This is the side wall of the fixed cradle that a withdrawable circuit breaker slides into, and one piece must serve left and right. Measured in mm from its lower front corner (depth, height), M8 roller studs at (23, 43.5) and (127, 43.5) carry a pull-out rail, the front one with 2.2 kN; M8 shoulder screws sit at (20, 182), (20, 232) and (335, 328), an M6 tie screw passes at (47, 15), an M6 earthing screw bites at (49, 262) and M8 weld nuts may go at (77, 141) and (80, 82). A 5 mm shutter slides through at depth 411 to 416, height 75 to 328, and a 7 mm padlock shackle at (392, 329); a floor tray joins the foot, cover plates join the top at height 430 over depths 60 to 200 and 330 to 508, and arc gas leaves between them. The indoor cell is 510 deep; we need 2,000 a year.

Everything here happens at right angles to one plane, so the wall stays a flat laser-cut plate, 508 x 430 mm. With all holes going straight through, either face can be the inner one, so it serves both sides. I take 4 mm S235: it welds to the tray and covers, and gives an M8 thread just over three pitches, enough to screw the roller studs straight in without nuts.

The shutter gets a 14 x 260 mm window, which leaves 4 mm or more above it and 3 mm below. The padlock has a 7.5 mm hole, with a 12 mm wide slot below it for the shackle's other leg. Between the two cover plates the top edge drops 35 mm, from depth 200 to 290, and slopes back up by 320; that is the way out for the gas. A front notch, two 50 x 69 mm windows, a 52 mm hole, a short slot and a row of 6.5 mm holes are cut too. The two holes for the M8 weld nuts are 10.6 mm wide, since a DIN 929 nut centres on a 10.5 mm collar: the usual 9 mm clearance hole is 1.5 mm too small for it to seat. Zinc plating follows welding.

The part in build123d (millimetres):

```python
"""Cassette wall."""

import math
from build123d import *

M6 = 6
M8 = 8
CLEAR = 7
WELD_NUT = 10.6  # takes the 10.5 collar of an M8 weld nut DIN 929
CASSETTE_TOP = 430
CASSETTE_WALL = 4
CROSS_FRAME = (60, 200)
WALL_SCREW, BONDING_SCREW, WALL_NUTS = (47, 15), (49, 262), [(77, 141), (80, 82)]  # tie screw, earthing screw, weld nuts
RAIL_TOP = 72
RAIL_END = 508
GUIDE_Y = (23, 127)
GUIDE_H = 43.5
CATCH_Y = 20
CATCH_SCREWS = (182, 232)
SHUTTER_Y = 416
SHUTTER_TOP = 328
SHUTTER_LATCH = (335, 328)
SHUTTER_PADLOCK = (392, 329)
HASP_HOLE = 7.5


def heading(start, end):
    return math.degrees(math.atan2(end[1] - start[1], end[0] - start[0]))


def rect(a0, a1, b0, b1, radius=0):
    with BuildSketch() as sketch:
        with Locations(((a0 + a1) / 2, (b0 + b1) / 2)):
            if radius:
                RectangleRounded(abs(a1 - a0), abs(b1 - b0), radius)
            else:
                Rectangle(abs(a1 - a0), abs(b1 - b0))
    return sketch.sketch


def pattern(shape, centres):
    with BuildSketch() as sketch:
        with Locations(*centres):
            add(shape)
    return sketch.sketch


def rects(wide, high, centres=((0, 0),), radius=0):
    return pattern(rect(-wide / 2, wide / 2, -high / 2, high / 2, radius), centres)


def discs(diameter, centres=((0, 0),)):
    with BuildSketch() as sketch:
        with Locations(*centres):
            Circle(diameter / 2)
    return sketch.sketch


def slot(start, end, wide):
    with BuildSketch() as sketch:
        with Locations(((start[0] + end[0]) / 2, (start[1] + end[1]) / 2)):
            SlotCenterToCenter(math.dist(start, end), wide, rotation=heading(start, end))
    return sketch.sketch


def outline(*corners):
    """A polygon; a corner with a third number is rounded to that radius."""
    with BuildSketch() as sketch:
        Polygon(*[corner[:2] for corner in corners], align=None)
        for a, b, radius in (corner for corner in corners if len(corner) > 2):
            fillet(sketch.vertices().sort_by_distance((a, b, 0))[0], radius)
    return sketch.sketch


def pad(sketch, axis, start, end, draft=0, mode=Mode.ADD, rounded=0):
    """Extrudes a sketch along an axis; with draft it narrows toward the end, whose edges may be rounded."""
    plane = {"x": Plane.YZ.offset(start), "y": Plane.XZ.offset(-start), "z": Plane.XY.offset(start)}[axis]
    solid = extrude(sketch, abs(end - start), dir=(0, 0, 1), taper=draft, mode=Mode.PRIVATE)
    if rounded:
        solid = solid.fillet(rounded, solid.edges().group_by(Axis.Z)[-1])
    if (end < start) != (axis == "y"):
        solid = mirror(solid, Plane.XY, mode=Mode.PRIVATE)
    add(plane * solid, mode=mode)


def pocket(sketch, axis, start, end, draft=0, rounded=0):
    pad(sketch, axis, start, end, draft, Mode.SUBTRACT, rounded)


def holes(diameter, centres, axis, start, end):
    pocket(discs(diameter, centres), axis, start, end)


through = ("x", 0, CASSETTE_WALL)
with BuildPart() as part:
    pad(rect(0, RAIL_END, 0, CASSETTE_TOP, 3), *through)
    pocket(rect(0, 8, 272, 354) + rects(50, 69, [(90, 286), (90, 361)], 3) + slot((24, 408), (40, 408), 9), *through)
    pocket(outline((CROSS_FRAME[1], CASSETTE_TOP), (CROSS_FRAME[1], 395, 8), (290, 395, 8), (320, CASSETTE_TOP)), *through)  # way for arc gas
    holes(52, [(83, 42)], *through)
    holes(6.5, [(23, h) for h in (66, 83, 305, 322, 340)], *through)
    pocket(discs(WELD_NUT, WALL_NUTS) + discs(CLEAR, [WALL_SCREW]) + discs(M6, [BONDING_SCREW]), *through)
    holes(M8, [(y, GUIDE_H) for y in GUIDE_Y] + [(CATCH_Y, h) for h in CATCH_SCREWS] + [SHUTTER_LATCH], *through)
    pocket(rect(SHUTTER_Y - 10, SHUTTER_Y + 4, RAIL_TOP, SHUTTER_TOP + 4, 3), *through)  # the open shutter reaches through
    pocket(Pos(*SHUTTER_PADLOCK) * (discs(HASP_HOLE) + slot((0, -17), (0, -27), 12)), *through)  # for a padlock's shackle

result = part.part
```
